Upper plate of a mobile robot's welded chassis; 300 a year. Origin at the vehicle's centre, x lengthwise, top face 310 mm above the floor.

- Carries an 8 mm deck with 200 kg (M6 at x -470, -130, 195, y ±305), and a cabinet with an arm that tips it with up to 400 N m (M8 at x 250, 335, 420, y ±220).
- Stands on 6 mm rails at y ±175 and cross walls at x -446, -293, 220 and 446.
- Cover brackets are joined to its underside at x ±366, y ±318.
- Four lifting bosses, 30 mm, at x ±482, y ±215, up to 1.4 kN each.
- A battery, 380 x 260 mm at x -40, lifts out with straps 322 mm wide.
- Cables rise at x 333 to 377, within y ±142.
- Covers outline 1,100 x 720 mm with 72 mm corner cuts. Level with the top face, their sloping inner sides lie 18 mm inside this outline. They need support against leaning.

One plate ties rails and walls together and seats everything above, so I laser-cut it from 8 mm S235. That thickness also holds the M6 and M8 threads directly, without nuts that nobody could reach later. When the arm tips the cabinet lengthwise, the end pairs of M8 screws, 170 mm apart, take 400 / 0.17 / 2 = 1.2 kN a screw.

The battery opening is 460 x 324 mm, so the 322 mm straps just pass. Further openings of 460 x 84 mm lie outside the rails. Between them a 33 mm strip stays over each rail, where the deck's weight goes down. A 170 x 300 mm opening lets the cables up into the cabinet, and one of 110 x 540 mm lies over the front axle.

The main outline keeps 26 mm inside the covers. Only ten noses, 30 mm wide, reach out to 18.5 mm from the outline. They stop about 0.4 mm short of the slopes and catch them when someone leans on the edge. The bosses pass through 31 mm holes.

The model, in CadQuery:

```python
"""Top frame. Its noses reach under the covers' bevels and carry them."""

import math
import cadquery as cq

HALF_L, HALF_W, CORNER = 550, 360, 72
BEVEL_IN = 24
FRAME = 8
NOSE_IN = 18.5
TAB = 30
WHEEL_X = 370
BATTERY_X = -40
DECK_SCREWS = [(x, y) for x in (-470, -130, 195) for y in (-305, 305)]
CABINET_SCREWS = [(x, y) for x in (250, 335, 420) for y in (-220, 220)]
LIFTING_POINTS = [(x, y) for x in (-482, 482) for y in (-215, 215)]
LIFT_BOSS = 30
CAB_FRONT = 220
CAB_REAR = 450
HEAD_X = (CAB_FRONT + CAB_REAR) / 2


def pair(dx, dy, at=(0, 0)):
    return [(at[0] + i * dx / 2, at[1] + i * dy / 2) for i in (-1, 1)]


def plan(inset=0):
    """The base's outline, counter-clockwise from the far front corner."""
    x, y, c = HALF_L - inset, HALF_W - inset, CORNER - inset * (2 - math.sqrt(2))
    front = [(c - x, y), (-x, y - c), (-x, c - y), (c - x, -y)]
    return front + [(-a, -b) for a, b in front]


def window(points, size, r=12):
    return (
        cq.Workplane("XY")
        .pushPoints(points)
        .rect(*size)
        .extrude(FRAME)
        .edges("|Z")
        .fillet(r)
    )


frame = (
    cq.Workplane("XY")
    .polyline(plan(BEVEL_IN + 2))
    .close()
    .extrude(FRAME)
    .rarray(1, 200, 1, 3)
    .rect(2 * (HALF_L - NOSE_IN), TAB)
    .extrude(FRAME)
    .rarray(240, 1, 2, 1)
    .rect(TAB, 2 * (HALF_W - NOSE_IN))
    .extrude(FRAME)
    .cut(window([(BATTERY_X, 0)], (460, 324)))
    .cut(window([(-WHEEL_X, 0)], (110, 540)))
    .cut(window([(HEAD_X, 0)], (170, 300)))
    .cut(window(pair(0, 474, (BATTERY_X, 0)), (460, 84)))
    .faces(">Z")
    .workplane(origin=(0, 0, 0))
    .pushPoints(DECK_SCREWS)
    .hole(6)
    .pushPoints(CABINET_SCREWS)
    .hole(8)
    .pushPoints(LIFTING_POINTS)
    .hole(LIFT_BOSS + 1)
)

result = frame
```
